The face of our drone's camera needs a glossy black front, free of paint that could chip. It is glued into a recess 0.6 mm deep with 1.5 mm corner radii: 22.6 mm high, 17.2 mm wide at the bottom and 21.2 mm at the top.

Measured from the lens axis, the recess runs from 5.0 mm above to 17.6 mm below. The lens barrel is 5.4 mm in diameter and ends 0.7 mm in front of the recess floor. It sees a cone of 120° from a point 0.2 mm in front of that floor, and nothing may enter this cone. The barrel must not be the first thing to touch a table.

Styling asks for two framed windows, one above the other, the lower with a blind lens 12.8 mm below the real one. Outdoor use, often handled; 100,000 a year.

Acrylic comes out of a polished cavity glossy and hard, in black throughout, so there is no paint to chip off. One moulding makes both windows, their frame and the blind lens.

The outline leaves 0.08 mm to the recess all round at its floor and 0.09 mm at its mouth, enough for glue and a thin, even gap. The panels are 1 mm thick, and the frame and the rings round the lenses stand 0.5 mm higher. The front is then 1.5 mm above the recess floor, 0.8 mm beyond the barrel, so frame and ring touch a table first.

The lens hole is 5.6 mm. From the lens's viewing point the ring's edge lies 2.8 mm out and 1.3 mm forward, an angle of 65°, and the view needs 60°.

The blind lens is a ring with a small cone inside it, raised from the panel. All relief faces forward, so the mould opens straight. Without draft, the upright walls would scuff and stick in the polished cavity, so each has 1°, with raised parts narrowing and openings widening toward the front; over the full 1.5 mm that takes 0.03 mm a side.

The model, in build123d:

```python
"""Faceplate."""

from functools import cache
from build123d import *

MODULE_LENS_D = 5.4
FACE = [(8.5, -11.7), (10.5, 10.7)]
FACE_T = 1
FACE_RIM = 0.5
FACE_PANELS = [[(8.6, 0.2), (9.5, 9.8)], [(7.6, -10.8), (8.5, -1.2)]]
LENS_UP = 5.8
LENS_DOWN = -7
DRAFT = 1  # degrees, on every upright wall, to leave the polished cavity
LEAN = 0.0175  # the same draft, in mm a side for each mm of height


def both(half):
    """A whole outline from its +x half."""
    return [*half, *((-x, y) for x, y in reversed(half))]


def rounded(points, radius):
    with BuildSketch(mode=Mode.PRIVATE) as sketch:
        Polygon(*points, align=None)
        fillet(sketch.vertices(), radius)
    return sketch.sketch


ON_FLOOR = (Align.CENTER, Align.CENTER, Align.MIN)


@cache
def make_faceplate():
    """Two framed panels. The upper has the camera's lens; the lower lens is a moulded dummy.
    Origin on the recess floor, 5.8 mm below the lens axis; y up, z forward."""
    top, lean = FACE_T + FACE_RIM, LEAN * FACE_RIM
    ring, hole = MODULE_LENS_D / 2 + 0.9, MODULE_LENS_D / 2 + 0.1
    with BuildPart() as plate:
        extrude(rounded(both(FACE), 1.5), amount=top, dir=(0, 0, 1), taper=DRAFT)
        for panel in FACE_PANELS:  # cut from the front, narrowing toward the panel
            extrude(Pos(0, 0, top) * rounded(both(panel), 0.8), amount=FACE_RIM, dir=(0, 0, -1), taper=DRAFT, mode=Mode.SUBTRACT)
        with Locations((0, LENS_UP, FACE_T)):
            Cone(ring, ring - lean, FACE_RIM, align=ON_FLOOR)
        with Locations((0, LENS_DOWN, FACE_T)):
            Cone(2.7, 2.7 - lean, FACE_RIM, align=ON_FLOOR)
            Cone(1.9, 1.9 + 2 * lean, 2 * FACE_RIM, align=ON_FLOOR, mode=Mode.SUBTRACT)
            Cone(1.4, 0.7, 0.4, align=ON_FLOOR)
        with Locations((0, LENS_UP)):  # the lens hole, true to size at the back
            Cone(hole - 2 * LEAN, hole + 2 * LEAN, 4, mode=Mode.SUBTRACT)
    return plate.part


result = make_faceplate()
```
